Operators watch a board-handling machine through its left front door, and this is the window. The door frame leaves an opening 445 mm wide and 619 mm high between four aluminium bars, each with a slot 8.2 mm wide and 9 mm deep facing inward. A rubber strip 2 mm thick goes round the window's edge and wedges it in the slots. In the top and bottom slots, 14 mm screw heads sit with their centres 15 mm beyond the opening's sides. Behind the window some 20 kg of machinery moves at 0.5 m/s, and nothing may break out if a part comes loose. The hall is dry; 20 windows a year.

Polycarbonate, because it is clear and gives way without shattering. A 5 mm sheet leaves 3.2 mm of the slot for the strip that wedges it.

The slot's depth sets the size. With 2 mm of strip at the edge, the pane can reach 7 mm into each slot, so it measures 459 by 633 mm. The strip also takes up growth: over 20 degrees the height changes by about 0.9 mm.

The corners need care. With square corners the strip would reach 9 mm past the opening's side, while the screw heads begin at 8 mm. A 12 mm radius on the pane draws the strip back to about 7 mm at the level of the heads. The outline is routed on a vacuum table, with no holes, so nothing starts a crack.

The part in FreeCAD (millimetres):

```python
"""Short door pane."""

import FreeCAD as App
import Part
from FreeCAD import Vector

BAR = 30
SLOT_W = 8.2
HALF = BAR / 2
PANE_T = 5
PANE_BITE = 7
PANE_R = 12
DECK_Z = 740
SILL_Z, FASCIA_Z = DECK_Z + HALF, 1470
GAP = 3
DOOR_W = 505


def stile_length(low, high):
    return high - low - 3 * BAR - 2 * GAP


opening = (DOOR_W - 2 * BAR, stile_length(SILL_Z, FASCIA_Z))

width, height = (size + 2 * PANE_BITE for size in opening)
pane = Part.makeBox(width, height, PANE_T, Vector(-width / 2, -height / 2, SLOT_W / 2 - PANE_T))
corners = [e for e in pane.Edges if e.BoundBox.ZLength > PANE_T / 2]
result = pane.makeFillet(PANE_R, corners)
Part.show(result)
```
